This plate is the top floor of a small indoor teaching car; 10,000 a year. Datum: plate centre, x left, y rearward, mm; all screws M3.

Pillars carry it at (±32.5, -54) and (±32.5, 52). On top: a circuit board spanning x = -41 to 45 (its switch knob sticks out to x = 50.2 at y = -27 to -20), on studs at (-18, -36), (24.5, -31), (35, -7), (28.5, 28) and (-26, 28); and a sensor board lying flat, screwed at (-8, -60.5), with solder tails at y = -53.8, x = -10.5 to -5.5.

Below: a battery holder screwed at (±10, -20.5) and (±10, -5.4); its 10 x 5 plug comes up behind y = 11. Motor leads rise at (±46, 28). Tyre tops turn 5.7 below, outside x = ±46.5.

Modules of various hole spacings, 0.2 kg in all, bolt on beside the board. A 5 N press acts on the sensor board at y = -86. Wiring below must stay visible.

The tyres stay below the plate, so it can run out over them. A 136 mm circle leaves 23 and 27 mm of free wing beside the board.

Modules' spacings vary, so I cut rows of 3.4 mm slots; beside the board their outer ends give six, from 10 to 39 mm. Some do a second job: side slots take three of the board's studs, the rear pair passes the motor leads, and a cross slot at y = -53.5 takes the sensor's solder tails. The foremost slot stops short of the sensor's screw, which keeps solid sheet round it. A 16 mm hole at y = 18 passes the battery plug.

The left wing sets the length of the four side slots ahead of the rear one. Ending at x = 45.5, 0.5 mm past the board, they would leave a 5.5 mm screw head 2.25 mm under it, where no driver gets at it from above. So these four run on to x = 54, all alike so that a module's holes stay in line, and the right wing mirrors them. The switch knob hangs over the foremost slot out to x = 50.2; a 6 mm driver at x = 54 reaches in to 51 and passes it by 0.8 mm. Screws there may stand at most 4.5 mm below the plate, to clear the tyre.

Clear 2 mm acrylic, laser cut, gives all this without a tool. The nose press puts 5 × 32 = 160 N mm across the pillar line, where slot and holes leave about 30 mm: 8 MPa on average. The slot ends raise that locally, so I would test it.

The part in build123d (millimetres):

```python
"""Upper deck."""

from build123d import *

SIDES = (1, -1)  # left, right
M3_CUT = 3.4
SHEET = 2
DECK_R = 68
LEAD_HOLE, LEAD_HOLE_Y = 16, 18  # passes the battery's plug
PILLARS = [(s * 32.5, y) for y in (-54, 52) for s in SIDES]
CROSS_SLOTS = [(-60.5, -1, 18.5), (-53.5, -21.5, 21.5), (-41.5, -15, 15), (44, -21.5, 21.5)]
SIDE_SLOTS = [(-23, 16, 54), (-7, 25, 54), (6, 25, 54), (16, 25, 54), (28, 25, 52.5)]  # the first four end clear of the board and its switch's knob; the last passes the motor's leads
HOLDER_Y = -20.5  # square and level, and forward to keep weight on the caster
CELL_PITCH = 15.1
HOLDER_HOLES = [(i * 10, y) for y in (0, CELL_PITCH) for i in SIDES]  # the screws' heads lie between two cells, on the full floor
HOLDER_SEATS = [(x, y + HOLDER_Y) for x, y in HOLDER_HOLES]
BOARD_HOLES = [(-18, -36), (24.5, -31), (35, -7), (28.5, 28), (-26, 28)]
SENSOR_X = -8
SENSOR_HOLE = (SENSOR_X, CROSS_SLOTS[0][0])


def upper_deck_outline():
    with BuildSketch() as deck:
        Circle(DECK_R)
        for y, start, end in CROSS_SLOTS + [(y, s * start, s * end) for y, start, end in SIDE_SLOTS for s in SIDES]:
            with Locations(((start + end) / 2, y)):
                SlotCenterToCenter(abs(end - start), M3_CUT, mode=Mode.SUBTRACT)
        with Locations(*[(s * 20, 58) for s in SIDES]):
            SlotCenterToCenter(6, M3_CUT, mode=Mode.SUBTRACT)
        spare = [(s * x, y) for x, y in ((24, -41.5), (40.5, -49.5), (40, 47)) for s in SIDES]
        with Locations(*PILLARS, *BOARD_HOLES[:2], *HOLDER_SEATS, SENSOR_HOLE, *spare):
            Circle(M3_CUT / 2, mode=Mode.SUBTRACT)
        with Locations((0, LEAD_HOLE_Y)):
            Circle(LEAD_HOLE / 2, mode=Mode.SUBTRACT)
    return deck.sketch


with BuildPart() as deck:
    extrude(upper_deck_outline(), SHEET)

result = deck.part
```
